- Fixed core of a rotary joint that leads two oil lines from a grapple's head to its turning body.
- Heights count from the body's top. A sleeve with a 90 mm bore turns round the part from −137 to +12. It takes oil at −54 and −96. Its pressure seals sit at −33, −75 and −117, and a dust seal at −12.
- From +65 to +100 the part passes a 108 mm hole in the head.
- A loose fork, its prongs 91 mm apart, grips it from +100 to +115 and stops it turning.
- On top, two hose elbows with M22 × 1.5 studs and 27 mm hexagons point up.
- The part carries the sleeve's end play, about 0.3 mm, but no grapple load.
- 300 bar, 130 L/min, 14 rpm; seal drag up to 440 Nm.
- 120 a year.

Seals rub on this shaft at 300 bar, so it is turned from 42CrMo4, then ground and hard-chromed where they run. The journal is 89.92 mm.

Two 18 mm drillings come down from the ports, 44 mm apart, which leaves 13 mm between the elbows' hexagons. The oil runs in them at 8.5 m/s. Each turns out through a 16 mm cross hole into its own ring groove, 18 mm wide and 80 mm at the bottom. The deeper drilling passes the other line's groove behind 9 mm of steel. Sloped groove edges let the seals slide over them at assembly.

The 104 mm head rests on the sleeve and clears the hole by 2 mm all round. Two flats, 90 mm apart and 24 mm high, meet the fork. They leave 12 mm beside the port threads.

Two M10 threads in the foot take an end plate. The journal is 0.3 mm longer than the sleeve, and that is the end play.

The model, in build123d:

```python
"""Swivel shaft."""

from math import radians, tan
from build123d import *

LEAD = 1                            # lead-in chamfer
UNDERCUT_R, UNDERCUT_W = 0.75, 3    # run-out beside a ground shoulder
COARSE = {8: 1.25, 10: 1.5, 12: 1.75, 16: 2, 20: 2.5}
LARGE_PORT, LARGE_PITCH, LARGE_STUD = 22, 1.5, 14        # ISO 9974 port M22 x 1.5
SWIVEL_D, SWIVEL_PLAY, SWIVEL_HEAD_D, SWIVEL_HEAD_L = 90, 0.08, 104, 111
SWIVEL_FLATS, SWIVEL_FLATS_L, SWIVEL_PORTS, SWIVEL_WAY, SWIVEL_CROSS = 90, 24, 44, 18, 16
SWIVEL_TAP = LARGE_STUD + 4
SLEEVE_L = 137
SLEEVE_SPIGOT_L = 12
PORT_ROWS = (-54, -96)              # below the body's top: closing, opening
OIL_GROOVE_D = 80
OIL_GROOVE_W = 18
OIL_RAMP = (1, 3)                   # depth and length of the lead-in on each edge of an oil groove
END_FLOAT = 0.3
SWIVEL_L = SLEEVE_SPIGOT_L + SLEEVE_L + END_FLOAT
END_SCREW = 10
END_SCREWS = 56
END_TAP = 19


def outline(*corners):
    """A flat outline through (point, corner radius) pairs or plain points."""
    corners = [(Vector(c[0]), c[1]) if isinstance(c, tuple) and not isinstance(c[0], (int, float)) else (Vector(c), 0) for c in corners]
    with BuildSketch() as flat:
        with BuildLine():
            Polyline(*[point for point, _ in corners], close=True)
        make_face()
        for point, radius in corners:
            if radius:
                fillet(flat.vertices().sort_by_distance(point)[0], radius)
    return flat.sketch


def both_sides(*corners):
    """The same, from its half above the x axis: (x, half width, corner radius)."""
    return outline(*[((x, -y), r) for x, y, r in corners], *[((x, y), r) for x, y, r in reversed(corners)])


def band(inner, outer, start, end):
    """Half section of a ring about z, for revolving."""
    with BuildSketch(Plane.XZ) as section:
        with Locations((inner / 2, start)):
            Rectangle((outer - inner) / 2, end - start, align=Align.MIN)
    return section.sketch


def undercut(diameter, start, width=UNDERCUT_W, radius=UNDERCUT_R):
    with BuildSketch(Plane.XZ) as section:
        with Locations((diameter / 2 - radius, start)):
            Rectangle(2 * radius, width, align=Align.MIN)
        fillet(section.vertices().group_by(Axis.X)[0], radius)
    return section.sketch


def rims(part, diameter, *heights):
    """The round edges of that diameter about z."""
    return [e for e in part.edges().filter_by(GeomType.CIRCLE)
            if abs(2 * e.radius - diameter) < 0.005 and any((e.arc_center - Vector(0, 0, z)).length < 0.005 for z in heights)]


def drilling(diameter, depth, point=140):
    """A drilled hole that runs from the origin down z and ends in the drill's point."""
    with BuildPart() as hole:
        with BuildSketch(Plane.XZ):
            Polygon((0, 0), (0, -depth - diameter / 2 / tan(radians(point / 2))), (diameter / 2, -depth), (diameter / 2, 0), align=None)
        revolve()
    return hole.part


def tapping(size, depth, pitch=None, drilled=None):
    """A blind thread in its core hole, likewise."""
    pitch = pitch or COARSE[size]
    with BuildPart() as hole:
        add(drilling(size - pitch, drilled or depth + 3 * pitch))
        Cylinder(size / 2, depth, align=DOWN)
    return hole.part


def facing(origin, normal):
    """The place of a feature or part whose z axis points along the normal."""
    return Plane(origin, z_dir=normal).location


UP = (Align.CENTER, Align.CENTER, Align.MIN)
DOWN = (Align.CENTER, Align.CENTER, Align.MAX)
PIN_LEAD = 3
SWIVEL_TOP = SLEEVE_SPIGOT_L + SWIVEL_HEAD_L
SWIVEL_FOOT = SLEEVE_SPIGOT_L - SWIVEL_L
SWIVEL_WAYS = [(side * SWIVEL_PORTS / 2, row) for side, row in zip((1, -1), PORT_ROWS)]


def way_depth(row):
    return SWIVEL_TOP - row + SWIVEL_CROSS / 2 + 1


journal, (deep, long) = SWIVEL_D - SWIVEL_PLAY, OIL_RAMP
with BuildPart() as piece:
    revolve(band(0, journal, SWIVEL_FOOT, SLEEVE_SPIGOT_L))
    revolve(band(0, SWIVEL_HEAD_D, SLEEVE_SPIGOT_L, SWIVEL_TOP))
    chamfer(rims(piece, journal, SWIVEL_FOOT), PIN_LEAD)
    chamfer(rims(piece, SWIVEL_HEAD_D, SWIVEL_TOP), LEAD)
    revolve(undercut(journal, SLEEVE_SPIGOT_L - UNDERCUT_W), mode=Mode.SUBTRACT)
    for y, row in SWIVEL_WAYS:
        with BuildSketch(Plane.XZ):
            with Locations((0, row)):
                add(both_sides((OIL_GROOVE_D / 2, OIL_GROOVE_W / 2, 0), (journal / 2 - deep, OIL_GROOVE_W / 2, 0), (journal / 2 + deep, OIL_GROOVE_W / 2 + 2 * long, 0)))
        revolve(mode=Mode.SUBTRACT)
        with Locations((0, y, SWIVEL_TOP)):
            add(drilling(SWIVEL_WAY, way_depth(row), 118), mode=Mode.SUBTRACT)
            add(tapping(LARGE_PORT, SWIVEL_TAP, LARGE_PITCH), mode=Mode.SUBTRACT)
        with Locations(facing((0, y, row), (0, y, 0))):
            Cylinder(SWIVEL_CROSS / 2, SWIVEL_D, align=UP, mode=Mode.SUBTRACT)
    with Locations([(0, side * (SWIVEL_FLATS / 2 + 10), SWIVEL_TOP) for side in (1, -1)]):
        Box(SWIVEL_HEAD_D, 20, SWIVEL_FLATS_L, align=DOWN, mode=Mode.SUBTRACT)
    with Locations([facing((side * END_SCREWS / 2, 0, SWIVEL_FOOT), (0, 0, -1)) for side in (1, -1)]):
        add(tapping(END_SCREW, END_TAP), mode=Mode.SUBTRACT)

result = piece.part
```
